Each suspension leg of a museum rover is fixed to a 5.95 mm knurled steel shaft by this part, which sits on the leg's inner plate. From the shaft's axis, the plate has M4 threads 15 mm ahead and 15 mm behind, and its lower edge is 11.5 mm below. A spigot 8.95 mm across stands 1.5 mm proud of the plate round the shaft. The body's wall is 41 mm away. A leaning visitor puts 7.9 N·m through the joint. The angle between leg and shaft can't be known beforehand: the fitter sets it with the body held level, then locks it, and must be able to do so again after a repair. We build 40 a year.

A key or cross pin would fix the angle before the body is level, so the hub clamps. It is milled from 6061-T6, soft enough for the shaft's steel knurl to bite into, and anodised.

A flange of 40 x 21 x 4 mm lies on the plate. Its two screws, 30 mm apart, each take 7,850/30 = 262 N. A 9 mm recess, 1.8 mm deep, centres it on the spigot. The boss is 20 mm across and stands 15 mm off the plate.

A 1.2 mm slit opens flange and boss from below into the 6 mm bore. A second slit, just above the flange, frees the lower half of the boss, so that it can close without bending the flange. One M4 screw crosses 6 mm below the axis and squeezes 9.3 mm of shaft; its head has a flat seat. Whether the clamp holds 7.9 N·m is to be proved on a test piece.

The model, in CadQuery:

```python
"""Rocker hub. z = 0 lies on the rocker's inner plate. Its boss is slit underneath, at -y, and is clamped on the shaft's knurl with the body held level."""

import cadquery as cq

LEAD_IN = 0.5
CLEAR = {2: 2.4, 2.5: 2.9, 3: 3.4, 4: 4.5, 5: 5.5}
SIDES = (-1, 1)
SHAFT_D = 6
SPIGOT_D = 9
HUB_PILOT_DEPTH = 1.8
ROCKER_HUB_L, ROCKER_HUB_W, ROCKER_HUB_T, ROCKER_BOSS_D, ROCKER_BOSS_H, ROCKER_HUB_SCREW = 40, 21, 4, 20, 15, 15
CLAMP_SLIT, CLAMP_DROP, CLAMP_SEAT, CLAMP_SEAT_D = 1.2, 6, 4, 7.5      # under the boss
CLAMP_Z = (ROCKER_HUB_T + CLAMP_SLIT + ROCKER_BOSS_H) / 2


def rocker_hub_flange():
    return (
        cq.Workplane("XY")
        .box(ROCKER_HUB_L, ROCKER_HUB_W, ROCKER_HUB_T, centered=(True, True, False))
        .edges("|Z")
        .fillet(6)
    )


def under_slit(x, z, height):
    return (
        cq.Workplane("XY")
        .box(x, ROCKER_HUB_W, height, centered=(True, False, False))
        .translate((0, -ROCKER_HUB_W, z))
    )


def clamp_bore(x, d, length):
    return cq.Workplane("YZ", origin=(x, -CLAMP_DROP, CLAMP_Z)).circle(d / 2).extrude(length)


hub = (
    rocker_hub_flange()
    .union(cq.Workplane("XY").circle(ROCKER_BOSS_D / 2).extrude(ROCKER_BOSS_H))
    .faces(">Z")
    .workplane(origin=(0, 0, 0))
    .cskHole(SHAFT_D, SHAFT_D + 2 * LEAD_IN, 90)
    .faces("<Z")
    .workplane(origin=(0, 0, 0))
    .hole(SPIGOT_D, HUB_PILOT_DEPTH)
    .pushPoints([(s * ROCKER_HUB_SCREW, 0) for s in SIDES])
    .hole(CLEAR[4], ROCKER_HUB_T)
)

hub = (
    hub.cut(under_slit(CLAMP_SLIT, 0, ROCKER_BOSS_H))
    .cut(under_slit(2 * ROCKER_BOSS_D, ROCKER_HUB_T, CLAMP_SLIT))
    .cut(clamp_bore(0, 4, -ROCKER_BOSS_D))
    .cut(clamp_bore(0, CLEAR[4], ROCKER_BOSS_D))
    .cut(clamp_bore(CLAMP_SEAT, CLAMP_SEAT_D, ROCKER_BOSS_D))
)

result = hub
```
